A pool robot draws water through its filter and blows it out of the top. Design the rotor that moves it. Heights are from the end face of the upright motor shaft.

- Flow: 17 m³/h upward at 2,800 rpm, anticlockwise seen from above.
- Motor torque: 0.3 N m rated, 0.45 N m at the start.
- Shaft: 8 mm, with a flat 3.5 mm from its axis over the last 15 mm, and an M4 thread in its end.
- The rotor turns in a tube of 74 mm bore, straight from 23 mm below the datum up to the datum.
- Sand and hair get through now and then.
- Warm chlorinated water, always wet.
- 6,000 a year.

Much flow at little pressure calls for an axial rotor. At 72 mm across it leaves about 1 mm round the blade tips. With a 26 mm hub the open ring is 35 cm², and a pitch of 36 mm at 2,800 rpm would move 21 m³/h without slip. The 17 asked for is 80 % of that, to be tested.

Three left-handed blades push the water up when the rotor turns anticlockwise. Each spans 100°, so together they cover 300° and never overlap seen from above. The blades therefore let a mould open straight along the axis, with its halves meeting along the middle of each blade. The line where they meet climbs with the blades, from 5 mm below the middle of their height to 5 mm above it. The hub is therefore straight over those 10 mm, and narrows by 0.6° upward above them and downward below them. If it widened downward by 0.6° over its whole height, it would catch the lower half under the blades by up to 0.14 mm a side. If it narrowed both ways from the middle, it would still catch each half by up to 0.05 mm. The short straight part can do without draft, as the plastic shrinks away from the steel round it.

Glass-filled PA6 keeps blades 2.4 mm thick stiff, with thinned leading and trailing edges. The hub is hollow to avoid a thick section. Inside it a D-shaped bore 15 mm long takes the torque on the shaft's flat, and a 3 mm top wall sits on the shaft's end, held by one M4 screw. As drawn, the bore's 0.8° draft opens it by 0.2 mm a side toward its mouth, so only the few millimetres under the top wall bear on the flat. At the start they take about 240 N at the flat's edge, 1.9 mm from its middle, and can wear loose. The bore's flat side must come down to 0.2° of draft, which opens it by only 0.05 mm, before the mould is made.

The model, in build123d:

```python
"""Impeller. Z = 0 is the middle of the blades' height, 9 mm below the end face of the motor shaft, and +z is up.
PUMP_FACE and IMPELLER_Z are heights above the floor that the robot runs on."""

import math
from functools import cache
from build123d import *

ADD = Mode.ADD
CUT = Mode.SUBTRACT
STANDING = (Align.CENTER, Align.CENTER, Align.MIN)
DRAFT = 1.0
FINE_DRAFT = 0.6
WALL, THIN_WALL = 3.0, 2.5
CLEAR = {2.9: 3.2, 3.5: 3.9, 4.2: 4.6, 3: 3.4, 4: 4.5, 5: 5.5}
PUMP_FACE = 203
PUMP_SHAFT = 80
PUMP_SHAFT_D = 8
PUMP_FLAT = 3.5
IMPELLER_Z, IMPELLER_R, IMPELLER_HUB, IMPELLER_PITCH, BLADES, BLADE_SPAN, BLADE_T = 274, 36, 13, -36, 3, 100, 2.4  # left-handed blades


def lean(height, degrees=DRAFT):
    return abs(height) * math.tan(math.radians(degrees))


def outline(points, z=0.0, grow=0.0):
    """The face within corners (x, y, radius), offset outward by grow."""
    if sum(a[0] * b[1] - b[0] * a[1] for a, b in zip(points, points[1:] + points[:1])) < 0:
        points = points[::-1]
    spots, corners = [Vector(p[0], p[1], z) for p in points], []
    for k, point in enumerate(points):
        a, b = (spots[k] - spots[k - 1]).normalized(), (spots[(k + 1) % len(spots)] - spots[k]).normalized()
        turn = math.atan2(a.cross(b).Z, a.dot(b))
        tip = spots[k] + Vector(a.Y + b.Y, -a.X - b.X) * (grow / (1 + a.dot(b)))
        radius = max(point[2] + grow * math.copysign(1, turn), 0.3) if point[2:] and point[2] else 0
        reach = radius * math.tan(abs(turn) / 2)
        corners.append((tip - a * reach, a, tip + b * reach, radius))
    edges = []
    for (start, way, end, radius), following in zip(corners, corners[1:] + corners[:1]):
        if radius:
            edges.append(Edge.make_tangent_arc(start, way, end))
        edges.append(Edge.make_line(end, following[0]))
    return Face(Wire(edges))


def lofted(faces, ruled=False):
    return Solid.make_loft([face.outer_wire() for face in faces], ruled)


def pin(d, z0, z1, mode=ADD):
    with Locations((0, 0, min(z0, z1))):
        Cylinder(d / 2, abs(z1 - z0), align=STANDING, mode=mode)


def boss(d, z0, z1, draft=FINE_DRAFT, mode=ADD):
    """A round of d at z0 that narrows toward z1."""
    radii = (d / 2, d / 2 - lean(z1 - z0, draft))[::1 if z1 > z0 else -1]
    with Locations((0, 0, min(z0, z1))):
        Cone(*radii, abs(z1 - z0), align=STANDING, mode=mode)


def flatted(d, flat, z0, z1, draft=0.8, mode=CUT):
    """A D-shaped hole or hub that has its size at z0 and widens toward z1."""
    ends = []
    for z, grow in ((z0, 0), (z1, lean(z1 - z0, draft))):
        r, y = d / 2 + grow, flat + grow
        a, b = (Vector(side * math.sqrt(r ** 2 - y ** 2), y, z) for side in (-1, 1))
        ends.append(Face(Wire([Edge.make_three_point_arc(a, (0, -r, z), b), Edge.make_line(b, a)])))
    add(lofted(ends, ruled=True), mode=mode)


def blade_section(angle, inner, outer, low, high):
    """A cut through a blade, in the plane through the axis at that angle."""
    return Rot(0, 0, angle) * (Plane.XZ * outline([(inner, low), (outer, low), (outer, high), (inner, high)]))


IMPELLER_TOP, IMPELLER_DEPTH = PUMP_FACE + PUMP_SHAFT + WALL - IMPELLER_Z, 9
BLADE_REACH = [0.93, 0.99, 1, 1, 1, 1, 0.995, 0.95, 0.8]
BLADE_FULLNESS = [0.4, 0.75, 0.95, 1, 1, 0.95, 0.8, 0.6, 0.4]
BLADE_ANGLES = [BLADE_SPAN * (k / (len(BLADE_REACH) - 1) - 0.5) for k in range(len(BLADE_REACH))]


@cache
def make_impeller():
    rises = [IMPELLER_PITCH * a / 360 for a in BLADE_ANGLES]
    blade = lofted([blade_section(a, IMPELLER_HUB - 1.5, (IMPELLER_R - 0.1) * k, z - full * BLADE_T / 2, z + full * BLADE_T / 2)
                    for a, k, z, full in zip(BLADE_ANGLES, BLADE_REACH, rises, BLADE_FULLNESS)])
    with BuildPart() as impeller:
        parting = max(rises)  # the mould's halves meet between -parting and parting, where the hub is straight
        pin(2 * IMPELLER_HUB, -parting, parting)
        boss(2 * IMPELLER_HUB, parting, IMPELLER_TOP)
        boss(2 * IMPELLER_HUB, -parting, -IMPELLER_DEPTH)
        with PolarLocations(0, BLADES):
            add(blade)
        boss(2 * (IMPELLER_HUB - THIN_WALL), -IMPELLER_DEPTH, IMPELLER_TOP - WALL, 1.2, CUT)
        boss(PUMP_SHAFT_D + 5.6, IMPELLER_TOP - WALL, -6, 1.2)
        flatted(PUMP_SHAFT_D + 0.04, PUMP_FLAT + 0.02, IMPELLER_TOP - WALL, -6)
        pin(CLEAR[4], 0, IMPELLER_TOP, CUT)
    return impeller.part


result = make_impeller()
```
